You're designing the top housing of a pool robot, with its carrying handle. Origin is the centre of the lid's plinth top, z up, tail toward +y.

The plinth is 167 mm across and widens downward at 7.5 degrees. The lid's deck round it is hollow across with radius 360, and lies 13.5 below the origin on the centreline. Four 3.5 mm tapping screws come up through the plinth at (±66, ±24).

Two pump ducts, open at the top, end at z 26.4 and need a ceiling. They blow out at front and rear through mouths 32 wide, from z 2.4 to 26.4. A separate round cap, 156 across, sits flush on top with its lower edge at z 29. Its four 6.6 mm bosses end at z 22 at (±45, ±48) and take 2.9 mm screws from below.

A hand or pole hook must fit the handle. Proof load: 250 N at y 151, z 37, pulling 60 degrees from vertical toward the tail. Stay below z 50 and inside y 170. Full sun. 50,000 a year.

Housing and handle are one moulding, so no joint lies between the hand and the four screws. ASA keeps its colour and toughness in the sun. The walls are about 2.6.

The handle loops out behind the ring, about 25 wide, and leaves an opening of roughly 120 × 55. It is open below, with ribs across it, so it moulds without a thick core. Where the inner wall of each arm meets the ring it rounds with an 18 mm radius, since the pull bends the arms there.

The pull tips the turret forward over its posts. The rear pair takes (125 × 151 − 217 × 37) / 48 + 62, about 290 N, or 145 N a screw. The posts are 9.4 thick at the top, with 2.5 mm root radii, and are cored from above against sink marks. I estimate 40 MPa there against 44 for ASA, so this needs a pull test early.

A sunk deck closes the ducts and seats the cap. Four cups in it take the cap's bosses. Two slides form the outlet windows.

The model, in CadQuery:

```python
"""Turret. Heights count from the pool's floor, so the brief's origin lies at z = 117 here."""

import math
import cadquery as cq

DRAFT = 1.0  # degrees, on bosses and walls
RIB_DRAFT = 0.6
PLAY = 0.3  # between the housing's lower edge and the lid's deck
DECK_Z = 103.5
DECK_R = 360
PLINTH_Z = 117
TURRET_WALL = 2.6
TURRET_R, TURRET_Z, TURRET_DRAFT, TURRET_EDGE_R = 82, 149.5, 7.5, 2
HANDLE_END, HANDLE_END_R, HANDLE_CORNER_R = 163.5, 100, 60
GRIP_HALF, GRIP_END, GRIP_END_R, GRIP_CORNER_R, GRIP_DRAFT = 59.5, 138, 72, 42, 4
HANDLE_BEND_Y, HANDLE_BEND_R, HANDLE_RISE = 38, 400, 4.5
HANDLE_UNDERSIDE = [(0, 127), (90, 140.5), (175, 150)]
ARM_FOOT_R = 87.3
KNEE_R, KNEE_CENTRE = 18, (80, 121.1)  # under the inner wall of each arm
CEILING_Z = 143.4
OUTLET_HALF, OUTLET_Z = 16, 119.4
TURRET_SCREWS, TURRET_POST_Z, CAP_SCREWS, CAP_BOSS_Z = (66, 24), PLINTH_Z + 12, (45, 48), 139
POST_ROOT_R = 2.5
CAP_R = 77.8
CAP_GAP = 0.75
SMALL_CLEAR = 3.3
SMALL_BOSS = 6.6
LARGE_PILOT = 2.8
LARGE_BOSS = 8


def slope(degrees):
    return math.tan(math.radians(degrees))


def four(x, y):
    return [(sx * x, sy * y) for sx in (-1, 1) for sy in (-1, 1)]


def post(d, z0, z1, draft=DRAFT):
    """A round boss or hole along z: d across at z0, narrowing by the draft toward z1."""
    height, base, axis = abs(z1 - z0), cq.Vector(0, 0, z0), cq.Vector(0, 0, 1 if z1 > z0 else -1)
    if not draft:
        return cq.Solid.makeCylinder(d / 2, height, base, axis)
    return cq.Solid.makeCone(d / 2, d / 2 - height * slope(draft), height, base, axis)


def pilot(d, z0, z1):
    """Cored hole for a thread-forming screw that enters at z0; d is its mean diameter."""
    return post(d + abs(z1 - z0) * slope(RIB_DRAFT), z0, z1, RIB_DRAFT)


def spread(solid, points):
    """A copy of the solid at each point."""
    return cq.Workplane("XY").pushPoints(points).eachpoint(lambda loc: solid.moved(loc))


def behind(y):
    """All that lies to the rear of y."""
    return cq.Workplane("XZ", origin=(0, y, 0)).rect(400, 400).extrude(-200)


def loop_plan(z, half, end, end_r, corner_r, grow):
    """A half circle in front, straight sides, and a flattened round end at the rear."""
    cx, end_y = half - corner_r, end - end_r
    cy = end_y + math.sqrt((end_r - corner_r) ** 2 - cx ** 2)
    turn, r = math.atan2(cy - end_y, cx), half + grow

    def corner(angle):
        return cx + (corner_r + grow) * math.cos(angle), cy + (corner_r + grow) * math.sin(angle)

    (mid_x, mid_y), (top_x, top_y) = corner(turn / 2), corner(turn)
    return (
        cq.Workplane("XY", origin=(0, 0, z))
        .moveTo(-r, 0)
        .threePointArc((0, -r), (r, 0))
        .lineTo(r, cy)
        .threePointArc((mid_x, mid_y), (top_x, top_y))
        .threePointArc((0, end + grow), (-top_x, top_y))
        .threePointArc((-mid_x, mid_y), (-r, cy))
        .close()
    )


def turret_r(z):
    return TURRET_R + (TURRET_Z - z) * slope(TURRET_DRAFT)


def above_deck(lift):
    """All that lies above the lid's hollow deck, raised by lift."""
    return cq.Workplane("XZ", origin=(0, 200, DECK_Z + DECK_R)).circle(DECK_R - lift).extrude(400)


def above_handle(drop):
    """All that lies above the top of turret and handle, lowered by drop."""
    z, rise = TURRET_Z - drop, math.radians(HANDLE_RISE)
    return (
        cq.Workplane("YZ")
        .moveTo(-100, z)
        .lineTo(HANDLE_BEND_Y, z)
        .tangentArcPoint((HANDLE_BEND_R * math.sin(rise), HANDLE_BEND_R * (1 - math.cos(rise))))
        .polarLine(120, HANDLE_RISE)
        .vLineTo(180)
        .hLineTo(-100)
        .close()
        .extrude(100, both=True)
    )


def below_handle():
    """All that lies under the handle, outside the foot of its arms."""
    start, middle, end = HANDLE_UNDERSIDE
    return (
        cq.Workplane("YZ")
        .moveTo(*start)
        .threePointArc(middle, end)
        .vLineTo(80)
        .hLineTo(0)
        .close()
        .extrude(100, both=True)
        .cut(arm_foot())
        .cut(arm_knees())
    )


def arm_knees():
    """The slice in which the inner wall of each arm rounds down into the ring's wall"""
    y, z = KNEE_CENTRE
    diagonal = KNEE_R * math.sqrt(0.5)
    return (
        cq.Workplane("YZ")
        .moveTo(y - KNEE_R, z)
        .threePointArc((y - diagonal, z + diagonal), (y, z + KNEE_R))
        .vLineTo(z + KNEE_R + 5)
        .hLineTo(y - KNEE_R - 5)
        .vLineTo(z)
        .close()
        .extrude(GRIP_HALF + 2 * TURRET_WALL, both=True)
    )


def arm_foot():
    """Under the arms the ring's wall stands upright"""
    return post(2 * ARM_FOOT_R + 1.2, 165, 75, RIB_DRAFT)


def turret_body(inset):
    """Turret and handle as one solid that reaches far down, inset from the outside."""
    foot, top = 90, 162
    grip = loop_plan(
        top, GRIP_HALF, GRIP_END, GRIP_END_R, GRIP_CORNER_R, (top - TURRET_Z) * slope(GRIP_DRAFT) + inset
    ).extrude(foot - top, taper=GRIP_DRAFT)
    body = (
        loop_plan(foot, TURRET_R, HANDLE_END, HANDLE_END_R, HANDLE_CORNER_R, turret_r(foot) - TURRET_R - inset)
        .extrude(top - foot, taper=TURRET_DRAFT)
        .cut(grip)
        .cut(above_handle(inset))
    )
    if not inset:
        # The lines along x only part the flat, bent and rising stretches of the top
        body = (
            body.edges("not |X")
            .filter(lambda e: min(v.Z for v in e.Vertices()) > TURRET_Z - 0.01)
            .fillet(TURRET_EDGE_R)
        )
    # The ring closes behind the cap, between the arms
    ring = cq.Workplane(obj=post(2 * (turret_r(foot) - inset), foot, TURRET_Z - inset - 0.05, TURRET_DRAFT))
    if not inset:
        ring = ring.edges(">Z").fillet(TURRET_EDGE_R)
    ring = ring.intersect(behind(30)).union(cq.Workplane(obj=post(2 * GRIP_HALF + 20, foot, TURRET_Z - inset - 1, 0)))
    # Sunk ceiling of the ducts, under the cap
    return body.union(ring).cut(post(2 * (CAP_R + CAP_GAP + inset), top, CEILING_Z + TURRET_WALL - inset, 0))


deck = CEILING_Z + TURRET_WALL

# The ring's wall goes on under each arm, and ribs cross the handle
arm_wall = (
    cq.Workplane(obj=arm_foot())
    .cut(post(2 * (ARM_FOOT_R - TURRET_WALL + 0.7), 85, 165, RIB_DRAFT))
    .intersect(behind(0))
)
ribs = (
    cq.Workplane("XY", origin=(0, 82, 160))
    .polarArray(69, 0, 180, 7)
    .rect(30, 1.9)
    .extrude(-30, taper=RIB_DRAFT)
)
room = turret_body(TURRET_WALL).cut(arm_wall).cut(ribs)

outlet_windows = (
    cq.Workplane("XY", origin=(0, 0, OUTLET_Z))
    .pushPoints([(0, -TURRET_R - 5), (0, TURRET_R + 5)])
    .rect(2 * OUTLET_HALF, 30)
    .extrude(CEILING_Z - OUTLET_Z)
)

turret = turret_body(0).cut(below_handle()).cut(room).intersect(above_deck(PLAY)).cut(outlet_windows)

# Posts that stand on the lid, rounded at the root and cored from above
screws = four(*TURRET_SCREWS)
turret = (
    turret.union(spread(post(LARGE_BOSS + 1.4, deck - 1, PLINTH_Z, 1.4), screws))
    .edges("%CIRCLE")
    .filter(lambda e: abs(e.Center().z - CEILING_Z) < 0.01 and e.radius() < LARGE_BOSS)
    .fillet(POST_ROOT_R)
    .cut(spread(post(5, deck, TURRET_POST_Z, 1.4), screws))
    .cut(spread(pilot(LARGE_PILOT, PLINTH_Z, TURRET_POST_Z), screws))
)

# Cups for the cap's bosses, and air holes
cups = four(*CAP_SCREWS)
turret = (
    turret.union(spread(post(SMALL_BOSS + 5, deck - 1, CAP_BOSS_Z - 2.2), cups))
    .cut(spread(post(SMALL_BOSS + 0.6, deck, CAP_BOSS_Z), cups))
    .cut(spread(post(SMALL_CLEAR, CAP_BOSS_Z - 3, CAP_BOSS_Z, 0), cups))
    .cut(spread(post(6, CEILING_Z, deck, 0), [(-TURRET_SCREWS[0], 0), (TURRET_SCREWS[0], 0)]))
)

result = turret
```
